This hinge piece of a floor sweeper leads 150 bar water from a swinging lance into a tubular spigot, and locks the lance at two positions 70 degrees apart against 15 N m; 20,000 a year. From the crossing of hinge axis x and its own axis z, the lance's pivot enters at x −17, 15.8 mm across to x −8.6 and 9.8 mm to x 4.5, has water ports at x 0, and is pushed out by 1,178 N, which a 3 mm wire clip in its groove at x −12.5 must pass on. A lock pin, 7.5 then 4.5 mm across, slides along x 25 mm from the hinge, 25 degrees behind z, three arc slots 5.9 mm wide lie in the lance at radius 13.8 mm, the 16 mm spigot ends at z −12.6 with a weld tongue at radius 6.1 mm that reaches up to z −9, and the socket's 22.2 mm guide, with a 5.4 mm rear key slot, opens at z −27.

Two loads shape this part: the pivot's thrust and the lock. The pivot runs in a plain 16 mm bore with a 5 mm wall and seals in a 10 mm bore. Windows across the barrel let the clip's legs into the groove, and the flange on the lance's side takes the thrust.

At 15 N m the lock pin carries 600 N outside its two ears, which puts about 710 N on the inner one. That ear has a radius of 10 mm round the pin and thickens from 2.6 to 4.5 mm toward it. Three 5.5 mm pegs run in the lance's slots and end the swing.

It is injection moulded in PA6-GF30. The foot has a V-groove for spin welding the spigot, and a nipple keeps the weld's bead out of the water. The model shows the groove as moulded, 0.12 mm narrower on each flank than when it is welded: at its welded size it would bring no stock to the weld. The spigot's designer is asked for a tongue that is thicker by the same 0.12 mm on each flank, so that 0.24 mm melts there over about 1 mm of travel. The water port is oval, 2.2 by 4.4 mm, with its long side round the bore to soften the stress there.

The model, in CadQuery:

```python
"""Neck."""

import math
import cadquery as cq

RIB_DRAFT = 0.6
WALL_DRAFT = 1.0
RIB_SLOPE = math.tan(math.radians(RIB_DRAFT))
FAR = 250
BARREL_R = 18.5
LEAD_IN = 0.5
COLLAR_D = 22
SHANK_D = 16
SPIGOT_LAND = 23.5
SPIGOT_L = 33
KEY_W = 5
KEY_R = 13.2
KEY_L = 7.5
SOCKET_TOP = -27
NECK_D, NECK_DOME, NECK_TIP = 24, -11, SOCKET_TOP - SPIGOT_L
SPIGOT_BORE, NECK_PORT = (5, 7.6, 8.2), (2.2, 4.4)
WELD_S = -9
WELD_H = 3.6
WELD_R = 6.1
WELD_TIP_W = 1.2
WELD_FLANK = 14
WELD_GAP = 0.8
TRAP_H = 1.2
NIPPLE_L = 2.3
SHANK_PLAY = 0.1
BARREL_X = (-16.7, -14.1, -10.9, -8.3)  # the faces of the two flanges, with the clip between them
EAR_X, EAR_R, HEAD_D = (6.2, 9.2), 9.5, 20.5
INNER_EAR_R, INNER_EAR_T, INNER_EAR_RISE = 10, 4.5, (13, 19)  # it carries the lock's load, and thickens toward the pin between these heights
JOURNAL_D, JOURNAL_WALL, HEAD_BORE, HEAD_BORE_END = 16, 5, 10, 5.4
GUSSET_T, GUSSET_X = 4, -16
PEGS = 3
PEG_D = 5.5
PEG_H = 2.3
PEG_R = 13.8
PEG_ANGLE = 60
KNUCKLE_WIRE = 3
KNUCKLE_BOW_R = 17
KNUCKLE_CLIP_R = 7.5
CLIP_PLAY = 0.1
CLIP_WINDOW = 3.9
LOCK_R = 25
LOCK_ANGLE = 25
LOCK_PLAY = 0.25
LOCK_NOSE_D = 7.5
LOCK_TAIL_D = 4.5


def lathe(profile, plane="XY"):
    """Revolves a profile of (radius, height) about the plane's normal."""
    base = cq.Plane.named(plane)
    section = cq.Workplane(cq.Plane(base.origin, base.xDir, -base.yDir))
    return section.polyline(profile).close().revolve(360, (0, 0, 0), (0, 1, 0))


def rod(d, start, end, at):
    """A round feature along X, d across, at that (Y, Z)."""
    return cq.Workplane("YZ", origin=(start, *at)).circle(d / 2).extrude(end - start)


def plate(outline, low, high):
    """A flat plate of that outline between two heights along X."""
    return cq.Workplane("YZ", origin=(low, 0, 0)).placeSketch(outline).extrude(high - low)


def lozenge(low, high):
    """The section (X, Y) of a plate that is drawn along Y: thickest at the middle, with draft toward both edges."""
    reach = 45
    fall = reach * RIB_SLOPE
    return [(low + fall, -reach), (low, 0), (low + fall, reach), (high - fall, reach), (high, 0), (high - fall, -reach)]


def drafted_slab(low, high):
    """All between two heights along X, within faces that have draft for a mould that opens along Y."""
    return cq.Workplane("XY").polyline(lozenge(low, high)).close().extrude(FAR, both=True)


def behind(radius, angle):
    """(Y, Z) of a point round the knuckle, so many degrees behind the lance."""
    return radius * math.sin(math.radians(angle)), radius * math.cos(math.radians(angle))


def oval_throat(sizes, low, length):
    """A cross hole into a bore along X. Its long axis lies with the hoop stress, which so about doubles at its edge; a round hole would about treble it."""
    return cq.Workplane("XY", origin=(0, 0, low)).ellipse(sizes[0] / 2, sizes[1] / 2).extrude(length)


def spigot_key(root, way, side):
    """The key on a spigot's land, which steers the head. It runs from its root toward the tip; side is its direction along Y."""
    seat = cq.Plane((0, side * (COLLAR_D / 2 - 1), root + way * KEY_L / 2), (0, 0, 1), (0, side, 0))
    return cq.Workplane(seat).rect(KEY_L, KEY_W).extrude(KEY_R - COLLAR_D / 2 + 1, taper=WALL_DRAFT)


LOCK_AT = behind(LOCK_R, LOCK_ANGLE)
CLIP_X = (BARREL_X[1] + BARREL_X[2]) / 2
CLIP_FLAT = KNUCKLE_CLIP_R - KNUCKLE_WIRE / 2 - CLIP_PLAY
PEG_ANGLES = [PEG_ANGLE + k * 360 / PEGS for k in range(PEGS)]


def ear_outline(root, tip):
    """Two circles, round the knuckle and round the lock pin, with the tangents between them."""
    lean = math.degrees(math.acos((root - tip) / LOCK_R))
    sides = []
    for way in (-1, 1):
        y, z = behind(tip, LOCK_ANGLE + way * lean)
        sides.append((behind(root, LOCK_ANGLE + way * lean), (LOCK_AT[0] + y, LOCK_AT[1] + z)))
    return (
        cq.Sketch()
        .segment(sides[0][0], sides[0][1])
        .arc(sides[0][1], behind(LOCK_R + tip, LOCK_ANGLE), sides[1][1])
        .segment(sides[1][1], sides[1][0])
        .arc(sides[1][0], behind(-root, LOCK_ANGLE), sides[0][0])
        .assemble()
    )


def beside_inner_ear(left):
    """All from X = left to the inner ear's drafted inner face, which steps out toward the lock pin."""
    thin, thick, (low, high) = BARREL_X[1], BARREL_X[0] + INNER_EAR_T, INNER_EAR_RISE
    rows = [(-FAR, thin), (low, thin), (high, thick), (FAR, thick)]
    wires = [cq.Wire.makePolygon([cq.Vector(x, y, z) for x, y in lozenge(left, face)], close=True) for z, face in rows]
    return cq.Workplane(obj=cq.Solid.makeLoft(wires, True))


def weld_tongue(low, stock=0.0):
    """The section of the weld's tongue, from the height low on its outer flank, over its tip, to the same height inside."""
    tip = WELD_TIP_W / 2 + stock
    root = tip + (WELD_S - low) * math.tan(math.radians(WELD_FLANK))
    return [(WELD_R + root, low), (WELD_R + tip, WELD_S), (WELD_R - tip, WELD_S), (WELD_R - root, low)]


def neck_bore(stock=0.0):
    """The seat of the spigot's shank, the weld's groove, a nipple that keeps its bead out of the water, and the oval port into the pivot's bore."""
    r, nipple, mouth, floor = (SHANK_D + SHANK_PLAY) / 2, SPIGOT_BORE[2] / 2 - 0.15, NECK_TIP + SPIGOT_LAND, WELD_S - WELD_H + WELD_GAP
    port, low, weld = NECK_PORT[1] / 2 + 0.2, floor - NIPPLE_L, weld_tongue(floor, -stock)
    trap = [(x, s + TRAP_H) for x, s in weld[1:3]]
    bore = lathe([(0, mouth), (r + 0.4, mouth), (r, mouth + LEAD_IN), (r, floor), *weld[:2], *trap, *weld[2:], (nipple, floor), (nipple - 0.05, low), (port, low), (0.5, WELD_S + 1), (0, WELD_S + 1)])
    return bore.union(oval_throat(NECK_PORT, low, -low))


def pivot_bore():
    r, seal = JOURNAL_D / 2, HEAD_BORE / 2
    return [(0, BARREL_X[0]), (r + LEAD_IN, BARREL_X[0]), (r, BARREL_X[0] + LEAD_IN), (r, BARREL_X[3]), (seal + 0.4, BARREL_X[3]), (seal, BARREL_X[3] + 0.8), (seal, HEAD_BORE_END - 0.8), (seal - 0.8, HEAD_BORE_END), (0, HEAD_BORE_END)]


stock = 0.12  # the weld's groove as moulded, with so much to melt on each flank; 0 gives it as welded

r, land, tube = NECK_D / 2, COLLAR_D / 2, JOURNAL_D / 2 + JOURNAL_WALL

# Stem, with the coupling's land and key
neck = (
    cq.Workplane("XZ")
    .moveTo(0, -1)
    .lineTo(0, NECK_TIP + SPIGOT_LAND)
    .lineTo(land - LEAD_IN, NECK_TIP + SPIGOT_LAND)
    .lineTo(land, NECK_TIP + SPIGOT_LAND + LEAD_IN)
    .lineTo(land, SOCKET_TOP)
    .lineTo(r, SOCKET_TOP)
    .lineTo(r, NECK_DOME)
    .tangentArcPoint((r - 5, -1), relative=False)
    .close()
    .revolve(360, (0, 0, 0), (0, 1, 0))
    .union(spigot_key(SOCKET_TOP, -1, 1))
)

# Barrel; between its flanges two windows take the clip's legs, and a rib stops its bow
barrel = lathe([(0, BARREL_X[0]), (tube, BARREL_X[0]), (tube, BARREL_X[3] - 0.5), (HEAD_D / 2, BARREL_X[3] + 4), (HEAD_D / 2, EAR_X[0] + 1), (0, EAR_X[0] + 1)], "YZ")
windows = (
    cq.Workplane("XZ", origin=(CLIP_X, 0, 0))
    .pushPoints([(0, way * (CLIP_FLAT + CLIP_WINDOW / 2)) for way in (-1, 1)])
    .rect(KNUCKLE_WIRE + 1, CLIP_WINDOW)
    .extrude(BARREL_R, both=True)
)
rib = (
    cq.Workplane("XZ", origin=(CLIP_X, 1 - tube, 0))
    .rect(KNUCKLE_WIRE + 1, KNUCKLE_WIRE)
    .extrude(KNUCKLE_BOW_R - KNUCKLE_WIRE / 2 - CLIP_PLAY - (tube - 1))
)
flange = plate(cq.Sketch().circle(BARREL_R), BARREL_X[2] - 1, BARREL_X[3] + 1).intersect(drafted_slab(BARREL_X[2], BARREL_X[3]))
neck = neck.union(barrel).cut(windows).union(rib).union(flange)

# The two ears that guide the lock pin
inner_ear = plate(ear_outline(BARREL_R, INNER_EAR_R), BARREL_X[0], BARREL_X[0] + INNER_EAR_T + 1).intersect(beside_inner_ear(BARREL_X[0] - 1))
outer_ear = plate(ear_outline(HEAD_D / 2 + 0.3, EAR_R), EAR_X[0] - 1, EAR_X[1]).intersect(drafted_slab(EAR_X[0], EAR_X[1] + 1))
gusset = (
    cq.Workplane("XZ")
    .polyline([(1 - land, SOCKET_TOP + 1), (GUSSET_X, SOCKET_TOP + 1.5), (GUSSET_X, 2 - BARREL_R), (1 - land, 2 - BARREL_R)])
    .close()
    .extrude(GUSSET_T / 2, both=True)
)
neck = neck.union(inner_ear).union(outer_ear).union(gusset)
for angle in PEG_ANGLES:  # they end the swing
    neck = neck.union(rod(PEG_D, BARREL_X[0], BARREL_X[0] - PEG_H, behind(PEG_R, angle)))

neck = (
    neck.cut(neck_bore(stock))
    .cut(lathe(pivot_bore(), "YZ"))
    .cut(rod(LOCK_NOSE_D + LOCK_PLAY, BARREL_X[0], BARREL_X[0] + INNER_EAR_T + 0.5, LOCK_AT))
    .cut(rod(LOCK_TAIL_D + LOCK_PLAY, EAR_X[0] - 0.5, EAR_X[1], LOCK_AT))
)

result = neck
```
